Between a mist basin and its lid we need a seal, 100 a year. Both are polypropylene. Mist and splashes of disinfectant must stay inside; the pressure is only about 1 mbar.

Measure from the centre of the basin's rim, with x across and y along. The rim is flat and 160 x 216 mm outside. The basin's mouth is 120 x 176 mm with R22 corners, and its lip is rounded over for the first 4 mm. Eight steel sleeves, 5.6 mm outside, pass through at x = -73, 0 and 73 and y = -101, 0 and 101, with none in the middle. They hold lid and rim exactly 2 mm apart: the screws draw a 3 mm steel ring, which backs the rim all round from below, up against the sleeves' ends.

The rim is thin, so the seal may push with no more than 100 N per screw. The lid comes off now and then for cleaning, and the seal should go back in.

The sleeves fix the gap, so the seal's push depends only on its thickness and softness. Solid rubber would push far too hard at a useful squeeze. Closed-cell sponge, 3 mm thick, is pressed to 2 mm. At a third of squeeze it takes about 0.06 MPa; over 10,600 mm² that is 640 N, or 80 N a screw. Closed cells don't soak up the liquid.

It is laser cut from sheet in one piece, so there is no joint to leak and no tool to pay for.

The inner edge lies 4 mm outside the mouth, where the rounded lip ends and the rim is flat. The outer edge stays 1 mm inside the rim. This leaves a band 15 mm wide, with at least 6 mm of sponge between each sleeve and the wet side. The holes are 5.6 mm, the sleeves' own size, so they seal round them.

The part in build123d (millimetres):

```python
"""Basin gasket. The centre of the basin's rim lies at x = 0, y = -94 here, and the gasket's underside on z = 0."""

from build123d import *

LID_T = 10
GASKET_T, GASKET_GAP = 3, 2  # closed-cell sponge: a third of squeeze takes 0.06 MPa, 80 N a screw
BASIN = (60, -182, -6, 22)
BASIN_FLANGE = 20
BASIN_WALL = 2.6
BASIN_SCREWS = [(x, y) for x in (-73, 0, 73) for y in (-195, -94, 7) if (x, y) != (0, -94)]
BASIN_SLEEVE = (4.3, 5.6, LID_T + GASKET_GAP + BASIN_WALL)  # each screw draws the steel ring under the flange up to its sleeve
CUT = Mode.SUBTRACT


def rounded_box(half, front, back, radius, inset=0, x=0):
    with BuildSketch() as sketch:
        with Locations((x, (front + back) / 2)):
            RectangleRounded(2 * (half - inset), back - front - 2 * inset, radius - inset)
    return sketch.sketch


def drilled(points, diameter):
    """Round holes for a plate's sketch."""
    with BuildSketch() as holes:
        with Locations(*points):
            Circle(diameter / 2)
    return holes.sketch


def flange_ring(gap, hole):
    """The basin's flange from that gap round its room outward, with the screws' holes."""
    half, front, back, _ = BASIN
    with BuildSketch() as ring:
        add(rounded_box(half + BASIN_FLANGE - 1, front - BASIN_FLANGE + 1, back + BASIN_FLANGE - 1, 4))
        add(rounded_box(*BASIN, -gap), mode=CUT)
        add(drilled(BASIN_SCREWS, hole), mode=CUT)
    return ring.sketch


with BuildPart() as gasket:
    extrude(flange_ring(4, BASIN_SLEEVE[1]), GASKET_T)

result = gasket.part
```
